A moulded cover closes the belt recess on each side of a robot's wrist, and we need the seal under it. The target is IP54.

The joint's outline is the hull of two circles: Ø118 at the datum and Ø92 at x = −195. The aluminium rim is about 11 mm wide, and the cover's wall 3 mm. Eight M4 screws stand at (54, 0), (−236, 0), (−33, ±52), (−131, ±45) and (−208, ±39).

Round each screw the cover's wall turns inward at 7 mm radius. Under each screw a foot of 3.3 mm radius, open to the outside, stands on the metal and keeps the joint 1 mm apart.

Service staff open the covers to change belts, so the seal has to stay in place on its own. Two for each robot, 1,600 a year.

The feet fix the gap at 1 mm, so the seal needs a soft material that closes it at low force. I use closed-cell EPDM foam, 1.5 mm thick, which is squeezed by a third. It is self-adhesive and stays on the rim when the cover comes off.

The seal must pass inside the screws, or water could creep in along them. Round the screws farthest from the edge, the cover's wall reaches 12.4 mm inward. I make the strip 12.5 mm wide all round, so it lies under the whole wall.

Eight notches of 3.5 mm radius, open to the outside, leave 0.2 mm round the feet. At the narrowest place 3.6 mm of foam is left inside a notch, of which about 2 mm lies on the metal rim.

The outline is flat and never changes, so a steel-rule die cuts each gasket in one stroke.

The model, in CadQuery:

```python
"""Cover gasket. It runs inside the screws."""

import math
import cadquery as cq


def polar(radius, degrees):
    return radius * math.cos(math.radians(degrees)), radius * math.sin(math.radians(degrees))


OVAL = [(0, 0, 59), (-195, 0, 46)]
GASKET, GASKET_WIDE, COVER_FOOT = 1.5, 12.5, 3.3
COVER_SCREWS = [(54, 0), (-236, 0), *((x, s * z) for x, z in ((-33, 52), (-131, 45), (-208, 39)) for s in (1, -1))]


def hull(circles, inset=0.0):
    """The outline round two circles (x, y, r) on the x axis, the right one first."""
    (x0, _, r0), (x1, _, r1) = circles
    way = math.degrees(math.acos((r0 - r1) / (x1 - x0)))
    r0, r1 = r0 - inset, r1 - inset
    (dx0, dy0), (dx1, dy1) = polar(r0, way), polar(r1, way)
    return (
        cq.Workplane("XY")
        .moveTo(x0 + dx0, -dy0)
        .threePointArc((x0 + r0, 0), (x0 + dx0, dy0))
        .lineTo(x1 + dx1, dy1)
        .threePointArc((x1 - r1, 0), (x1 + dx1, -dy1))
        .close()
    )


def screw_bay(x, y, spine, r, height):
    """Round a screw of the cover a bay that opens outward, away from the cover's spine on the x axis."""
    way = math.degrees(math.atan2(y, x - min(max(x, spine), 0)))
    dx, dy = polar(12 / 2, way)
    return cq.Workplane("XY").center(x + dx, y + dy).slot2D(12 + 2 * r, 2 * r, way).extrude(height)


gasket = hull(OVAL).extrude(GASKET).cut(hull(OVAL, GASKET_WIDE).extrude(GASKET))
for x, y in COVER_SCREWS:
    gasket = gasket.cut(screw_bay(x, y, OVAL[1][0], COVER_FOOT + 0.2, GASKET))

result = gasket
```
